This is the base of a hose pump, between a flat panel and the rotor. The datum is the rotor's axis at the panel's face: x right, y up, z outward. M4 bolts hold it at x ±75, y -57 and 73. Behind it a NEMA 23 motor, giving 0.95 N m, mounts with its face at z 4; the panel is open round the motor.

The rotor is 90 mm across; its rear disc starts at z 14 and its hub at z 12. A front support, which holds the rotor's other bearing, stands at z 18 on 4 mm dowels at (±36.1, -37.4) and M4 screws from behind at (±22.8, -46.7). A lid swings on 4 mm pins along y 56, z 12; its ears fill x ±24 to ±38 and reach 7.5 mm behind the pins. Shut, the lid's body reaches back to z 14 within x ±51, from y 24.5 up, and no further than z 19 outside that. Hose clamps 12 mm wide sit at z 11, centred at (±62, 3), tilted 47 degrees upward going outward, each on two M3 screws 24 mm apart. Hoses may burst. We make 80 a year.

The motor carries one end of the rotor and the support the other, so the motor's pilot and the dowel holes must agree. I mill the body from acetal plate and cut both in one set-up from the back: a 38.12 mm pilot seat and 3.96 mm dowel holes that grip their pins.

The flange is 170 x 152 mm and 5 mm thick. Inside it the floor rises to z 11, 3 mm behind the rotor's disc and 1 mm behind its hub. A pocket takes the motor's face to z 4, which leaves 7 mm of floor for 6 mm long M5 inserts. The rotor turns in a 93 mm well, 1.5 mm clear all round, and the rim outside it rises to z 18 as the support's seat.

Lugs beside the lid's ears start at x 38.15 and hold the hinge pins in tight 3.95 mm bores, reamed in a jig. Troughs down to z 3.4 leave 1.1 mm behind the ears when the lid is shut. Each hose clamp lies in a 12.6 mm channel, which keeps it from twisting. Screw heads are sunk in the back so that it lies flat on the panel.

A burst hose's liquid must stay out of the motor, and a plain 10 mm shaft hole would leave an open ring 1 mm wide round the 8 mm shaft. So I open that hole from the back to 12 mm between z 6 and 9, for a greased 8 x 12 x 3 mm lip seal with its lip toward the rotor; the shaft's flat starts only at z 10. Tape over the flat's edges spares the lip while the motor goes in. The motor's screws get thread sealant, because their insert holes open into the well too.

CAD program (build123d, mm):

```python
"""Pump body."""

import math
from build123d import *

M4_CLEAR = 4.5
M3_CLEAR = 3.4
INSERT_HOLE = 6  # for brass inserts M5
MOTOR_S = 56.4
MOTOR_PITCH = 47.14
PUMP_W, PUMP_H, PUMP_T, PUMP_R, PUMP_UP = 170, 152, 5, 10, 8
PUMP_BOLTS = [(sx * 75, PUMP_UP + sy * 65) for sx in (-1, 1) for sy in (-1, 1)]  # M4
HOUSING, HOUSING_H, HOUSING_R, HOUSING_EDGE = [(27, -62), (80, -13), (80, 20), (60, 44)], 18, 4, 1
HUMP_W, HUMP_TOP, HUMP_H, HUMP_R, HUMP_PIP, HUMP_PIP_D = 120, 78, 11, 8, (46, 70), 5
WELL_D, BAY_X, BAY_Y = 93, 53, 21.5  # the rotor's well and the lid's bay go down to the level of the hump
PUMP_MOTOR_Z, MOTOR_ROOM, MOTOR_ROOM_R, PILOT_SEAT, PILOT_DEPTH, SHAFT_HOLE = 4, MOTOR_S + 2, 3.5, 38.12, 2, 10
SEAL_D, SEAL_L = 12, 3  # lip seal 8 x 12 x 3 on the motor's shaft
HINGE_Y = 56
HINGE_Z = 12
HINGE_SEAT = 3.95
EAR_X = (24, 38)
LUG_X, LUG_Y = EAR_X[1] + 0.15, (49.5, 63)
TROUGH_X, TROUGH_Y, TROUGH_FLOOR, TROUGH_R = 23, (41, 74), 3.4, 3.2  # room for each ear
SKIRT_R = 52
SKIRT_SCREW_ANGLE = 26
SKIRT_DOWEL_ANGLE = 44
SKIRT_HEAD = (8, 4.5)
DOWEL_SEAT = 3.96
PIP_DEPTH = 0.5
GRIP_AT = (62, 3)
GRIP_ANGLE = 47
GRIP_X = (-18, 22)
GRIP_W = 12
GRIP_SCREW = 12
GRIP_HEAD = (6.5, 3.5)
GRIP_PLAY = 0.3


def sin(degrees):
    return math.sin(math.radians(degrees))


def cos(degrees):
    return math.cos(math.radians(degrees))


ON_Z = (Align.CENTER, Align.CENTER, Align.MIN)
SKIRT_SCREWS, SKIRT_DOWELS = [[(s * SKIRT_R * sin(a), -SKIRT_R * cos(a)) for s in (-1, 1)] for a in (SKIRT_SCREW_ANGLE, SKIRT_DOWEL_ANGLE)]
GRIP_SCREWS = [(s * (GRIP_AT[0] + k * GRIP_SCREW * cos(GRIP_ANGLE)), GRIP_AT[1] + k * GRIP_SCREW * sin(GRIP_ANGLE)) for s in (-1, 1) for k in (-1, 1)]


def mirrored(half):
    return [*half, *[(-x, y) for x, y in reversed(half)]]


def both(*points):
    return [(s * x, y) for x, y in points for s in (-1, 1)]


def corners_at(sketch, *points):
    """The sketch's corners that lie nearest to these points and to their mirror images."""
    return [sketch.vertices().sort_by_distance(p)[0] for p in both(*points)]


def between(x, y):
    """A rectangle from x[0] to x[1] and y[0] to y[1]."""
    return [(x[0], y[0]), (x[1], y[0]), (x[1], y[1]), (x[0], y[1])]


def sides(corners):
    """An outline and its mirror image."""
    return [corners, [(-x, y) for x, y in reversed(corners)]]


def on_grip(x, y):
    return GRIP_AT[0] + x * cos(GRIP_ANGLE) - y * sin(GRIP_ANGLE), GRIP_AT[1] + x * sin(GRIP_ANGLE) + y * cos(GRIP_ANGLE)


HINGE_LINE = Location((0, HINGE_Y, HINGE_Z), (0, 90, 0))
TROUGHS = both(((TROUGH_X + LUG_X) / 2, sum(TROUGH_Y) / 2))
MOTOR_CORNERS = [(sx * MOTOR_PITCH / 2, sy * MOTOR_PITCH / 2) for sx in (-1, 1) for sy in (-1, 1)]

half = GRIP_W / 2 + GRIP_PLAY
channel = [on_grip(x, y) for x, y in between((GRIP_X[0] - HOUSING_R, 2 * GRIP_X[1]), (-half, half))]
bay = [(BAY_X, BAY_Y), (BAY_X, LUG_Y[0]), (LUG_X, LUG_Y[0]), (LUG_X, LUG_Y[1]), (PUMP_W / 2, LUG_Y[1]), (PUMP_W / 2, PUMP_H)]
with BuildPart() as body:
    with BuildSketch():
        with Locations((0, PUMP_UP)):
            RectangleRounded(PUMP_W, PUMP_H, PUMP_R)
        with Locations(*PUMP_BOLTS):
            Circle(M4_CLEAR / 2, mode=Mode.SUBTRACT)
    extrude(amount=PUMP_T)
    with BuildSketch() as housing:
        Polygon(*mirrored([*HOUSING, (HUMP_W / 2, HUMP_TOP)]), align=None)
        fillet(corners_at(housing, *HOUSING), HOUSING_R)
        fillet(corners_at(housing, (HUMP_W / 2, HUMP_TOP)), HUMP_R)
    extrude(amount=HOUSING_H)
    # the rotor's well, the lid's bay between two hinge lugs, and a channel for each hose clamp
    with BuildSketch(Plane.XY.offset(HUMP_H)) as room:
        Circle(WELL_D / 2)
        Polygon(*mirrored(bay), align=None)
        for outline in sides(channel):
            Polygon(*outline, align=None)
        fillet(corners_at(room, *bay[:2], channel[0]), HOUSING_R)
    extrude(amount=HOUSING_H, mode=Mode.SUBTRACT)
    chamfer(body.faces().group_by(Axis.Z)[-1].edges(), HOUSING_EDGE)
    with BuildSketch(Plane.XY.offset(TROUGH_FLOOR)):
        with Locations(*TROUGHS):
            RectangleRounded(LUG_X - TROUGH_X, TROUGH_Y[1] - TROUGH_Y[0], TROUGH_R)
    extrude(amount=HUMP_H - TROUGH_FLOOR, mode=Mode.SUBTRACT)
    with Locations(HINGE_LINE):
        with Locations(*[(0, 0, s * (LUG_X + HUMP_W / 2) / 2) for s in (-1, 1)]):
            Cylinder(HINGE_SEAT / 2, HUMP_W / 2 - LUG_X, mode=Mode.SUBTRACT)
    with Locations(*[(x, y, HUMP_H) for x, y in both(HUMP_PIP)]):
        Hole(HUMP_PIP_D / 2, PIP_DEPTH)
    # the NEMA 23 face, and the support's dowels, which are reamed with its pilot
    with BuildSketch():
        RectangleRounded(MOTOR_ROOM, MOTOR_ROOM, MOTOR_ROOM_R)
    extrude(amount=PUMP_MOTOR_Z, mode=Mode.SUBTRACT)
    Cylinder(PILOT_SEAT / 2, PUMP_MOTOR_Z + PILOT_DEPTH, align=ON_Z, mode=Mode.SUBTRACT)
    Hole(SHAFT_HOLE / 2)
    Cylinder(SEAL_D / 2, PUMP_MOTOR_Z + PILOT_DEPTH + SEAL_L, align=ON_Z, mode=Mode.SUBTRACT)  # the lip seal's seat
    with Locations(*MOTOR_CORNERS):  # for M5 inserts
        Hole(INSERT_HOLE / 2)
    with Locations(*SKIRT_DOWELS):
        Hole(DOWEL_SEAT / 2)
    for places, clear, (head, depth) in ((SKIRT_SCREWS, M4_CLEAR, SKIRT_HEAD), (GRIP_SCREWS, M3_CLEAR, GRIP_HEAD)):
        with Locations(*places):
            Hole(clear / 2)
            Cylinder(head / 2, depth, align=ON_Z, mode=Mode.SUBTRACT)

result = body.part
```
